We need the piece that clamps the rear wiping rubber of a scrubbing robot's squeegee, 1,000 a year. The rubber is 3 mm thick, reaches 342 mm to each side of the middle and lies on the outside of an upright wall curved to a radius of 607 mm; the wall takes M4 screws 40 mm above the floor, at the middle and at 130 and 260 mm to each side, and a roof sits 55 mm above the floor. The rubber's lowest 20 mm above the floor must stay free to bend, lint must find nothing to catch on, everything is wet with detergent, and a caught squeegee can push the rubber against this piece with 714 N in all.

A curved strip clamps the rubber evenly between its screws. It is laser-cut from 3 mm stainless 304 and rolled to an inside radius of 610 mm, the wall's 607 plus the rubber. It runs from 20 to 55 mm above the floor, and 300 mm to each side.

The worst push is 714 N over 600 mm, or 1.2 N/mm. Between screws 130 mm apart that is at most 2.5 N m. Across a countersunk hole, where 26 mm of height is left, it gives about 64 N/mm².

The five 4.5 mm holes are countersunk to 9 mm, so the heads lie flush and lint slides past. The cone is 2.25 mm deep in the 3 mm sheet, and the rest guides the screw.

Laser cutting and rolling need no press tool at this volume.

The part in CadQuery (millimetres):

```python
"""Rear strap."""

import math
import cadquery as cq

CLEAR = {3: 3.4, 4: 4.5, 5: 5.5, 6: 6.6, 8: 9}  # ISO 273 clearance holes; a hole at a screw's own size is tapped
REAR_ARC = (223, 607)
BLADE = 3
STRAP = 3
BLADE_HEIGHT = 55
STRAP_FOOT = 20
STRAP_HALF = 300
STRAP_SCREW_X = (-260, -130, 0, 130, 260)
STRAP_SCREW_Z = 40
COUNTERSINK = 9


def on_arc(arc, x, out=0):
    """A seat on a blade face of the squeegee, out from it toward the rear."""
    centre, radius = arc
    angle = math.asin(x / radius)
    way = cq.Vector(math.sin(angle), math.cos(angle), 0)
    at = cq.Vector(0, centre, STRAP_SCREW_Z) + way * (radius + out)
    return cq.Plane(origin=at, xDir=(0, 0, 1), normal=way)


def arc_band(arc, inner, outer, half_width, z0, z1):
    """Part of a ring about the arc's centre, between two offsets from it, with square-cut ends."""
    centre, radius = arc
    angle = math.degrees(math.asin(half_width / radius))
    return (
        cq.Workplane("YZ", origin=(0, centre, 0))
        .moveTo(radius + (inner + outer) / 2, (z0 + z1) / 2)
        .rect(outer - inner, z1 - z0)
        .revolve(2 * angle, (0, 0, 0), (0, 1, 0))
        .rotate((0, centre, 0), (0, centre, 1), -angle)
    )


inner = BLADE
outer = BLADE + STRAP
hole = CLEAR[4]

strip = arc_band(REAR_ARC, inner, outer, STRAP_HALF, STRAP_FOOT, BLADE_HEIGHT)

# each countersink starts 1 mm above the curved face, so it is 2 mm wider there
for x in STRAP_SCREW_X:
    strip = (
        strip.copyWorkplane(cq.Workplane(on_arc(REAR_ARC, x, outer + 1)))
        .pushPoints([(0, 0)])
        .cskHole(hole, COUNTERSINK + 2, 90, depth=13)
    )

result = strip
```
